Behind the robot's main beam, at the top, the side plates need a second tie. It also carries two covers and the belt's idler. Measure from the middle of the beam's front face: x right, y back, z up.

Side plates: inner faces at x ±275, an M6 clearance hole in each at y 56, z 53. Covers: they lie against a face at y 77 and take M3 screws at x -200, 0 and 200, at z 46 and z 56. Idler block: its top is at z 42, with M4 threads at (243, 66) and (263, 66). It must slide 6 mm along x to tension the belt and then lock against a pull of 100 N. The key comes from above, through a lid whose underside is at z 63.5.

The moving carriage needs all the room in front of y 41, and all the room below z 37. Thirty a year.

The block's top fixes the underside at z 42, and the covers fix the rear face at y 77. A 30 x 20 flat bar of 6061 fits there. It reaches forward to y 47, 6 mm behind the carriage, and up to z 62, just under the lid. Sawn to 550, it needs machining only at its holes.

An M6 thread 14 deep enters each end, and six M3 threads 7 deep enter the rear face for the covers.

For the idler, two slots 4.5 wide let M4 screws travel 6 mm along x. Their upper 8 mm are widened to 8, so the heads sink in and bear on the remaining 12 mm. Two tight M4 screws hold 100 N by friction with ease. The slots lie at y 66, which leaves 3 mm of metal beside the M6 thread in the right end.

CAD program (OpenSCAD, mm):

```openscad
// Tie bar. Closes the beam at the top rear; carries the lid, the back and the idler.

$fn = 96;
eps = 0.01;

// Indexed by thread size, M2 to M6
PITCH = [0, 0, 0.4, 0.5, 0.7, 0.8, 1];
CLEAR = [0, 0, 2.4, 3.4, 4.5, 5.5, 6.6];
HALF = 275;
BEAM_DEPTH = 77;
PORT_Y = 56;
PORT_Z = 53;
TIE_SIZE = [30, 20];
TIE_TOP = 62;
LID_SCREW_X = [-200, 0, 200];
LID_SCREW_Z = 56;
BACK_SCREW_Z = 46;
X_MOTOR_Y = 48;
X_IDLER_X = 245;
IDLER_BLOCK_SCREWS = [[-2, 18], [18, 18]];
TAKE_UP = 6;

low = TIE_TOP - TIE_SIZE[1];

// A hole down from the origin, open at the top.
module hole(d, depth) {
    translate([0, 0, -depth])
        cylinder(d = d, h = depth + eps);
}

// Blind threads, drilled three pitches deeper.
module tapped(size, depth) {
    hole(size, depth);
    hole(size - PITCH[size], depth + 3 * PITCH[size]);
}

module slot(travel, width) {
    hull()
        for (x = [-travel / 2, travel / 2])
            translate([x, 0])
                circle(d = width);
}

difference() {
    translate([-HALF, BEAM_DEPTH - TIE_SIZE[0], low])
        cube([2 * HALF, TIE_SIZE[0], TIE_SIZE[1]]);

    for (side = [-1, 1])
        translate([side * HALF, PORT_Y, PORT_Z])
            rotate([0, side * 90, 0])
                tapped(6, 14);

    for (x = LID_SCREW_X, z = [LID_SCREW_Z, BACK_SCREW_Z])
        translate([x, BEAM_DEPTH, z])
            rotate([-90, 0, 0])
                tapped(3, 7);

    for (p = IDLER_BLOCK_SCREWS)
        translate([X_IDLER_X + p[0], X_MOTOR_Y + p[1], 0]) {
            translate([0, 0, low - eps])
                linear_extrude(TIE_SIZE[1] + 2 * eps)
                    slot(TAKE_UP, CLEAR[4]);
            translate([0, 0, TIE_TOP - 8])
                linear_extrude(8 + eps)
                    slot(TAKE_UP, 8);
        }
}
```
